Needed: 200,000 a year of the part that closes a greased gearbox and backs a sliding plate. Datum: middle of the housing's underside, without its 1 mm foam pad; (x, z), y rearward.

- Case rim: y -10.5, 31.4 wide, z 1.5 to 31.6, walls 1.1.
- Fixed 1 mm pins at (6.61, 17.27), (0.77, 11.23), (-7.35, 9.80), ending at y -11.3, -10.7, -8.8. Their gears' faces: y -10.3, -8.9, -7.4; their wheels: 14.2, 13.9, 13.6 mm across. The third pin bears most.
- Output shaft: 3.2 mm at (-4.94, 19.5), up to 30 N here. Its rib, 1.2 wide, 3.2 radius, must stay between 12° and 190° (from +x towards +z). Outside sits a 9.5 mm pinion.
- Motor pinion: 3.5 mm, at (8.60, 25.28), reaching y -10.9.
- Sliding plate of the arm: rear face y -14.65, 12 wide, sweeping z 2.2 to 31.9, pressing rearward with 13 N. The rack on it, x -1.6 to 2.2, reaches back to y -11.75.
- 1.6 mm screws pass at (-13.7, 29.5), (13.7, 3.6), (8.6, 3.6), (-8.6, 29.5).

The output shaft turns directly in this lid, so it is moulded in acetal. On 3.2 mm by about 1 mm of bearing, 30 N gives 9 MPa, at slow speed and only briefly.

The plate is 1.1 mm thick. Two rails, 1 mm wide, stand 2.95 mm forward and leave the sliding plate 0.1 mm. One is interrupted for the outer pinion, with ramps at the gap.

Inside, a boss over each compound gear leaves 0.1 mm to its front face. The third pin gets a round seat, since it bears most. The other two get short slots that point to it, so uneven shrinkage can't jam the lid. The first pin reaches almost through the plate, so its seat has a 0.8 mm cap outside.

Four tapered pilots lead the lid onto the pins. An arc round the shaft leaves a gap only where the rib may travel, so a wrongly set shaft keeps the lid open. The motor's pinion ends in a 4.2 mm window.

The part in CadQuery (millimetres):

```python
"""Gearbox lid."""

from math import atan2, cos, degrees, radians, sin
import cadquery as cq

DRAFT = 0.5
WALL = 1.2
RIB = 1
PLAY = 0.1
LEAD_IN = 0.3
ROOT_R = 0.4  # where a wall meets its floor
CUBE = 34.5
HALF = CUBE / 2
FRONT_Y = -HALF + WALL  # inside of the front wall
STROKE, RISE = 12, 0.7  # whole travel, and the part of it that lies above this pose
OVERRUN = 0.3  # from either end of the stroke to the end of the slot
SLIDER_T = 1.3
SLIDER_Y = FRONT_Y + PLAY + SLIDER_T  # its rear face
RAIL_X = 5
RAIL_RAMP = 0.8
SHIFT = 0.3
STAGES = [(0.3, 9, 46), (0.3, 11, 45), (0.3, 11, 44), (0.5, 10, 30)]  # module, pinion, wheel
WHEEL_Y = [-10.3, -8.9, -7.4, -5.3]  # front faces
BEARINGS = [76, 46, 10, -104]  # direction from each wheel to the pinion that drives it
RACK_MODULE, DRIVE_TEETH = 0.7, 11
DRIVE_R = RACK_MODULE * DRIVE_TEETH / 2
DRIVE_TIP_R = DRIVE_R + (1 + SHIFT) * RACK_MODULE
OUTPUT = (-DRIVE_R - (1.25 + SHIFT) * RACK_MODULE, 19.5)  # x, z: the rack's root lies on the middle plane
AXES = [OUTPUT]  # becomes: motor, first, second, third, output
for (module, small, large), bearing in zip(STAGES[::-1], BEARINGS[::-1]):
    centres = module * (small + large) / 2
    AXES = [(AXES[0][0] + centres * cos(radians(bearing)), AXES[0][1] + centres * sin(radians(bearing))), *AXES]
MOTOR = AXES[0]
PIN_D = 1
PIN_LENGTH = 8
GEAR_PLAY, SEAT_PLAY = 0.05, 0.02  # of a gear on its pin, and of what locates; with all play taken up the contact ratio stays over 1
JOURNAL_D = 3.2
JOURNAL_PLAY = 0.1
COLLAR_D = 4.2
GATE_RING = 3.4
STOP_W, STOP_R, STOP_H = 1.2, 3.2, 1.3  # the output gear's timing rib, and the arc on the lid that it runs between
MID_TURN = degrees((STROKE / 2 - RISE) / DRIVE_R)  # from this pose to mid-stroke
FLAT_TURN = 90 + MID_TURN  # 180 less this is the slope of the cut that opens the timing arc
LID_Y, BOX_T, BOX_DEPTH = -11.6, 1.1, 10
RIM_Y = LID_Y + BOX_T
BOX_REAR_Y = LID_Y + BOX_DEPTH
FLOOR_Y = BOX_REAR_Y - BOX_T
BOX_W, BOX_BOTTOM, BOX_TOP, BOX_R = 31.4, 1.5, 31.6, 2
BOX_Z, BOX_H = (BOX_BOTTOM + BOX_TOP) / 2, BOX_TOP - BOX_BOTTOM
GEAR_BOSS_D, TIP_ROOM, PIN_CAP = 2.9, 0.25, 0.8
PIN_Y = [-3.3, FLOOR_Y, -0.8]  # rear ends, on the floors of blind holes
PILOT_W, PILOT_LENGTH = 4, 2.4  # the lid's pilots enter before the pins do, and lead it onto them
PIN_SLOTS = [(SEAT_PLAY, 0.3), (GEAR_PLAY, 0.2)]  # play and run of the lid's slots for the first two pins; the third stands in a round hole
GATE_GROOVE_W, GATE_GROOVE_DEPTH = 1.6, 0.3  # in the lid, where the first gear's gates pass
CLEAR_D = 1.8
LID_SCREWS = [(-13.7, 29.5), (13.7, 3.6)]
FRAME_SCREWS = [(8.6, 3.6), (-8.6, 29.5)]
NOSE_D = 4


def across(y):
    """Workplane at depth y, drawn in x and z; its normal points to the front."""
    return cq.Workplane("XZ", origin=(0, y, 0))


def lead_in_hole(place, y, d, depth, lead):
    """A hole that runs to the front from (x, z) at depth y, chamfered at the mouth."""
    return (
        across(y)
        .center(*place)
        .circle(d / 2 + lead)
        .extrude(lead, taper=45)
        .faces("<Y")
        .wires()
        .toPending()
        .extrude(depth - lead)
    )


def lead_in_slot(place, y, turn, width, run, depth, lead):
    """A slot that runs to the front from (x, z) at depth y, turned from the x axis and chamfered at the mouth."""
    return (
        across(y)
        .center(*place)
        .slot2D(run + width + 2 * lead, width + 2 * lead, turn)
        .workplane(offset=lead)
        .slot2D(run + width, width, turn)
        .loft()
        .faces("<Y")
        .wires()
        .toPending()
        .extrude(depth - lead)
    )


inner_w, inner_h = BOX_W - 2 * BOX_T - 2 * PLAY, BOX_H - 2 * BOX_T - 2 * PLAY
lid = across(RIM_Y).center(0, BOX_Z).rect(BOX_W, BOX_H).extrude(BOX_T).edges("|Y").fillet(BOX_R)

# Rails behind the slider, with a gap for the rack pinion; ramps at the gap lead the slider back on
rail_h = LID_Y - SLIDER_Y - PLAY
half_gap = DRIVE_TIP_R + LEAD_IN
gap = across(LID_Y).center(*OUTPUT).rect(2 * DRIVE_R, 2 * half_gap).extrude(rail_h)
rails = (
    across(LID_Y)
    .pushPoints([(-RAIL_X, BOX_Z), (RAIL_X, BOX_Z)])
    .rect(RIB, BOX_H - 2 * LEAD_IN)
    .extrude(rail_h)
    .cut(gap)
)
gap_ends = cq.selectors.BoxSelector(
    (-RAIL_X - RIB, SLIDER_Y, OUTPUT[1] - half_gap - PLAY),
    (-RAIL_X + RIB, SLIDER_Y + 2 * PLAY, OUTPUT[1] + half_gap + PLAY),
)
lid = lid.union(rails).edges("|X").edges(gap_ends).chamfer(RAIL_RAMP)

# Pilots that enter the case
lid = lid.union(
    across(RIM_Y)
    .pushPoints([(-(inner_w - RIB) / 2, OUTPUT[1]), ((inner_w - RIB) / 2, BOX_Z - 2 * PILOT_W)])
    .rect(RIB, PILOT_W)
    .extrude(-PILOT_LENGTH, taper=3)
)
lid = lid.union(
    across(RIM_Y)
    .pushPoints([(AXES[3][0], BOX_Z - (inner_h - RIB) / 2), (-PILOT_W / 2, BOX_Z + (inner_h - RIB) / 2)])
    .rect(PILOT_W, RIB)
    .extrude(-PILOT_LENGTH, taper=3)
)

# Timing arc: the lid closes only with the output gear's rib in the gap, whose ends lie just past those of the arm's slot.
# The gearbox goes into the shell with the rib at the gap's -x end and the arm at the top, so that the right teeth meet
rib_ends = [
    cq.Location((0, 0, 0), (0, 0, 1), -degrees(travel / DRIVE_R)) * cq.Location((-STOP_R, 0, 0))
    for travel in (-RISE - OVERRUN, STROKE - RISE + OVERRUN)
]
opening = cq.Location((0, 0, 0), (0, 0, 1), 180 - FLAT_TURN) * cq.Location((0, STOP_R, 0))
timing_arc = (
    cq.Sketch()
    .circle(STOP_R)
    .circle(COLLAR_D / 2 + PLAY, mode="s")
    .push(rib_ends)
    .rect(2 * STOP_R, STOP_W + PLAY, mode="s")
    .reset()
    .push([opening])
    .rect(3 * STOP_R, 2 * STOP_R, mode="s")
    .reset()
)
lid = lid.union(across(RIM_Y).center(*OUTPUT).placeSketch(timing_arc).extrude(-STOP_H))

# A thrust boss over each compound gear, relieved where the wheel before it passes
for stage in (2, 1, 0):
    height = WHEEL_Y[stage] - PLAY - RIM_Y
    lid = lid.union(
        across(RIM_Y).center(*AXES[stage + 1]).circle(GEAR_BOSS_D / 2 + PLAY).extrude(-height, taper=DRAFT)
    )
    if stage:
        module, _, teeth = STAGES[stage - 1]
        lid = lid.cut(
            across(RIM_Y)
            .center(*AXES[stage])
            .circle(module * (teeth / 2 + 1 - SHIFT) + TIP_ROOM)
            .extrude(-height, taper=-DRAFT)
        )

# Groove over the first gear's gates
groove = (
    across(RIM_Y)
    .center(*AXES[1])
    .circle(GATE_RING + GATE_GROOVE_W / 2)
    .circle(GATE_RING - GATE_GROOVE_W / 2)
    .extrude(GATE_GROOVE_DEPTH)
    .faces("<Y")
    .edges()
    .fillet(ROOT_R / 2)
)
lid = lid.cut(groove)

# Blind seats for the pins; the first needs a cap. The third pin bears most, and locates the lid; the slots point to it, and take up the shrinkage
lid = lid.union(across(LID_Y).center(*AXES[1]).circle(GEAR_BOSS_D / 2).extrude(PIN_CAP, taper=DRAFT))
for stage, end in enumerate(PIN_Y):
    place, mouth_y = AXES[stage + 1], WHEEL_Y[stage] - PLAY
    depth = WHEEL_Y[stage] - end + PIN_LENGTH + PLAY
    if stage < len(PIN_SLOTS):
        play, run = PIN_SLOTS[stage]
        turn = degrees(atan2(place[1] - AXES[3][1], place[0] - AXES[3][0]))
        lid = lid.cut(lead_in_slot(place, mouth_y, turn, PIN_D + play, run, depth, 2 * PLAY))
    else:
        lid = lid.cut(lead_in_hole(place, mouth_y, PIN_D + SEAT_PLAY, depth, 2 * PLAY))
lid = lid.cut(lead_in_hole(OUTPUT, RIM_Y, JOURNAL_D + JOURNAL_PLAY, BOX_T, PLAY))
lid = lid.cut(across(RIM_Y).pushPoints(FRAME_SCREWS + LID_SCREWS).circle(CLEAR_D / 2).extrude(BOX_T))
lid = lid.cut(across(RIM_Y).center(*MOTOR).circle(NOSE_D / 2 + PLAY).extrude(BOX_T))

result = lid
```
